- Top plate of the unanchored floor base under a palletizing robot. It carries the robot's pedestal and the cabinet, and must add at least 120 kg low down.
- Datum: robot axis; x to the front, y to the side.
- Below: three welded runners, 210 wide, centred at y = 0 and ±445, and end plates with outer faces at x = ±690.
- Pedestal sole: twelve M12 screws at (±180, ±210), (±180, ±70) and (±60, ±210).
- Controller: four M6 at (370 ±150, ±150).
- Cabinet: six M8 at x = 0 and ±385, y = ±274.
- Pallet stops: four M8 at x = -645, y = ±490 and ±530.
- All screws go in from above; the underside is out of reach once welded.
- Pallets stand outside y = ±565.
- A hard stop tips the pedestal with 2,390 Nm.
- 12 a year, indoors.

The plate has to be heavy, and every screw must hold without a nut. One thick plate does both. At 1,380 x 1,100 it ends flush with the runners and end plates, and stays 15 mm clear of each pallet. At 12 mm thick it weighs 1.38 x 1.10 x 0.012 x 7,850 = 143 kg.

The same 12 mm gives the M12 screws one diameter of thread. In a hard stop the four screws along one side pull with up to 2,390 / 0.36 / 4 = 1.7 kN each, which is light work for M12.

I use mild steel S235, because it welds readily to the runners. The outline is laser cut. The 26 holes are then drilled in a jig and tapped right through, and the base is powder coated after welding.

CAD program (CadQuery, mm):

```python
"""Base plate."""

import cadquery as cq


def corners(x, y, centre=(0, 0)):
    """Four spots, x and y to either side of a centre."""
    return [(centre[0] + i * x, centre[1] + j * y) for i in (-1, 1) for j in (-1, 1)]


BASE_LENGTH, BASE_WIDTH, BASE_PLATE = 1380, 1100, 12
LOCATOR_X, LOCATOR_SPOTS = -645, [(0, -60), (0, -20)]
SHEET = 2
SOLE_SPOTS = corners(180, 210) + corners(180, 70) + corners(60, 210)
CABINET_SIDE = 338
SILL_WIDTH = 80
SILL_Y, SILL_SPOTS = CABINET_SIDE - SHEET - SILL_WIDTH / 2, [(-385, 22), (0, 22), (385, 22)]
CONTROLLER_X = 370
CONTROLLER_SPOTS = corners(150, 150, (CONTROLLER_X, 0))

SILL_HOLES = [(side * x, side * (y - SILL_Y)) for side in (1, -1) for x, y in SILL_SPOTS]
LOCATOR_HOLES = [(LOCATOR_X + side * x, side * (BASE_WIDTH / 2 + y)) for side in (1, -1) for x, y in LOCATOR_SPOTS]

plate = (
    cq.Workplane("XY")
    .box(BASE_LENGTH, BASE_WIDTH, BASE_PLATE, centered=(True, True, False))
    .edges("|Z")
    .fillet(2)
    .faces(">Z")
    .workplane(origin=(0, 0, 0))
    .pushPoints(SOLE_SPOTS)
    .hole(12)
    .faces(">Z")
    .workplane(origin=(0, 0, 0))
    .pushPoints(CONTROLLER_SPOTS)
    .hole(6)
    .faces(">Z")
    .workplane(origin=(0, 0, 0))
    .pushPoints(SILL_HOLES + LOCATOR_HOLES)
    .hole(8)
)

result = plate
```
